This part closes the back of a phone clamp, joins it to the tilt motor and holds a motion sensor that must move rigidly with the phone. Datum: the clamp's back plane, z toward the phone, y along the clamp.

- Clamp frame: opening 31.8 mm wide (x), 44.4 mm long (y). Two bosses at x ±12.5, y 0 end at z 0.8, with Ø1.9 holes for 1.7 x 6.5 tapping screws, whose heads sit at z 2.4.
- Sliding racks pass inside from z 1.35 up, at least 5.6 mm from the middle (x). Over them the frame's web is at z 3.4.
- Sensor board: a Ø31 disc cut to 16 mm wide, 1 mm thick, Ø1.9 holes at x ±12.5; it lies against those bosses.
- Motor: Ø30 rotor up to z -7.4, Ø17 face at z -7, Ø8 pilot 1.8 mm high, three M2 threads on a 12.5 circle. Four wires come up its shaft.
- Fixed motor drum: Ø37.4, bore 33.4, rim at z -7.6. Its stop lug is 18.5° wide, inward to radius 15.4, from z -7.8 down; in the middle of the travel it stands at 225° from x. Allow 323° of travel.

Loads: 0.08 N m bending, 0.055 N m torque. Make 100,000 a year.

One PC-ABS moulding combines a cover plate with a hollow hub. The plate is 31.6 x 44.4 mm and 1.2 mm thick, which leaves the racks 0.15 mm. Between the racks, a rib 10.4 mm wide at each end of the plate reaches the frame's web and holds the plate off them. The hub is Ø37 and 7 mm deep, with a 2 mm wall and a 2 mm floor on the motor's face. That floor has a Ø8.2 hole for the pilot and three screw holes.

The sensor board lies in the hub's Ø33 mouth, which is open through the plate; a 17 mm gap across the plate clears the slivers beside it. Two bosses rise from the hub's floor to its underside. Screws from the frame pass through the board into these bosses, so the board is clamped between frame and back and cannot move against the phone. Short ribs tie the bosses to the wall.

A lug 18.5° wide hangs 3.2 mm below the hub, inside the drum's bore. With the fixed lug it leaves 360 - 37 = 323°. The mould opens along the motor's axis and needs no slides.

CAD program (build123d, mm):

```python
"""Clamp back. A plate that closes the frame, on a hub that holds the inertial sensor."""

import math
from build123d import *

ADD, CUT, KEEP = Mode.ADD, Mode.SUBTRACT, Mode.INTERSECT
DRAFT = 1
FINE_DRAFT = 0.6
WALL = 2
RIB_T = 1.2
CORNER_R = WALL / 2
SEAM = 0.1
PLAY = 0.2
M2_CLEAR = 2.2
SMALL = 1.7
PILOT = 0.8
TILT_RANGE = 320
STOP_SPARE = 3  # degrees by which the clamp can turn beyond the controller's range, up to the lugs that guard the wires
TILT_STOP = 45  # where the turning lug stands
BELL_SCREW_R = 6.25
BELL_PILOT_D = 8
FLOOR_T = 2
BOARD_T = 1
STOP_R = 15.4
POT_D = 37.4
POT_BORE_D = 33.4
FRAME_L = 44.4
POCKET_W = 31.8
CLAMP_HUB = 7
BACK_T = 1.2
BACK_ROOM = 3.4
BRIDGE_SCREWS = ((-12.5, 0), (12.5, 0))
SENSOR_Z = 0.8
SENSOR_BOARD = (31, 16)
MODULE = 0.8
TEETH = 16


def sin(a):
    return math.sin(math.radians(a))


def cos(a):
    return math.cos(math.radians(a))


def polar(r, a, centre=(0, 0)):
    return (centre[0] + r * cos(a), centre[1] + r * sin(a))


def thirds(r, start=0):
    return [polar(r, start + a) for a in (0, 120, 240)]


PITCH_R = MODULE * TEETH / 2


def disc(d, *at):
    with BuildSketch() as sketch:
        with Locations(*(at or [(0, 0)])):
            Circle(d / 2)
    return sketch.sketch


def rect(w, l, *at, r=0, angle=0):
    with BuildSketch() as sketch:
        with Locations(*(at or [(0, 0)])):
            RectangleRounded(w, l, r, angle) if r else Rectangle(w, l, angle)
    return sketch.sketch


def outline(*points):
    """A polygon; a third number rounds that corner."""
    with BuildSketch() as sketch:
        turn = sum(a[0] * b[1] - a[1] * b[0] for a, b in zip(points, points[1:] + points[:1]))
        Polygon(*[p[:2] for p in points[::1 if turn > 0 else -1]], align=None)
        for x, y, r in (p for p in points if len(p) == 3):
            fillet(sketch.vertices().sort_by_distance((x, y, 0))[0], r)
    return sketch.sketch


def sector(r0, r1, angle, width):
    with BuildSketch() as sketch:
        Circle(r1)
        Circle(r0, mode=CUT)
        Polygon((0, 0), polar(2 * r1, angle - width / 2), polar(2 * r1, angle + width / 2), align=None, mode=KEEP)
    return sketch.sketch


def rise(sketch, z0, z1, draft=DRAFT, mode=ADD, on=Plane.XY):
    """Extrudes a sketch from z0 to z1 over a plane; it narrows by the draft on the way."""
    way = math.copysign(1, z1 - z0)
    solids = extrude(sketch, abs(z1 - z0), dir=(0, 0, way), mode=Mode.PRIVATE).solids()
    if draft:
        solids = [s.draft([f for f in s.faces() if abs(f.normal_at().Z) < 0.5], Plane((0, 0, 0), z_dir=(0, 0, way)), draft) for s in solids]
    body = Part([on.location * Pos(0, 0, z0) * s for s in solids])
    if mode != Mode.PRIVATE:
        add(body, mode=mode)
    return body


def sink(sketch, z0, z1, draft=DRAFT, on=Plane.XY):
    rise(sketch, z0, z1, draft, CUT, on)


def hollow_out(sketch, z0, z1, draft=DRAFT, r=CORNER_R):
    """A room from z0 to its floor at z1, which meets the walls in a radius."""
    with BuildPart() as room:
        rise(sketch, z0, z1, draft)
        fillet(room.faces().sort_by(Axis.Z)[-1 if z1 > z0 else 0].edges(), r)
    add(room.part, mode=CUT)


def spun(*points, mode=ADD, on=Plane.XY):
    """Revolves a half section (r, z) about a plane's z axis."""
    body = on.location * revolve(Plane.XZ * outline(*points), Axis.Z, mode=Mode.PRIVATE)
    if mode != Mode.PRIVATE:
        add(body, mode=mode)
    return body


def bell_holes(z, top, start=0, on=Plane.XY):
    """The hole for the pilot of the motor's bell, its turning end, and three screw holes, in a floor that lies on the bell at z."""
    sink(disc(BELL_PILOT_D + PLAY), z, top, 0, on)
    sink(disc(M2_CLEAR, *thirds(BELL_SCREW_R, start)), z, top, 0, on)


def stop_lug(r1, angle, travel, z0, z1):
    """One of the two lugs that keep a joint under a full turn."""
    rise(sector(STOP_R, r1, angle, (360 - travel - STOP_SPARE) / 2), z0, z1, FINE_DRAFT)


half, floor, r = POCKET_W / 2 - SEAM, FLOOR_T - CLAMP_HUB, POT_D / 2 - PLAY
with BuildPart() as back:
    rise(rect(2 * half, FRAME_L), 0, BACK_T, 0)
    rise(rect(2 * (PITCH_R - MODULE - 0.4), RIB_T, *[(0, s * (FRAME_L - RIB_T) / 2) for s in (1, -1)]), BACK_T, BACK_ROOM)
    spun((0, 0), (r, 0), (r - 0.1, 0.4 - CLAMP_HUB), (r - 0.5, -CLAMP_HUB), (0, -CLAMP_HUB))
    hollow_out(disc(2 * (r - WALL)), BACK_T, floor)
    sink(rect(POT_D, SENSOR_BOARD[1] + 1), BACK_T, 0)
    rise(disc(4.4, *BRIDGE_SCREWS), floor, SENSOR_Z - BOARD_T)
    rise(rect(3, RIB_T, *[(math.copysign(r - 3, x), 0) for x, _ in BRIDGE_SCREWS]), floor, SENSOR_Z - BOARD_T - 1)
    sink(disc(PILOT * SMALL + 0.05, *BRIDGE_SCREWS), SENSOR_Z - BOARD_T, floor - 0.4, FINE_DRAFT)
    bell_holes(-CLAMP_HUB, floor)
    stop_lug(POT_BORE_D / 2 - PLAY, TILT_STOP, TILT_RANGE, -CLAMP_HUB, -CLAMP_HUB - 3.2)
    sink(disc(2.2, (0, -POT_D / 2 - 2)), 0, 0.3)

result = back.part
```
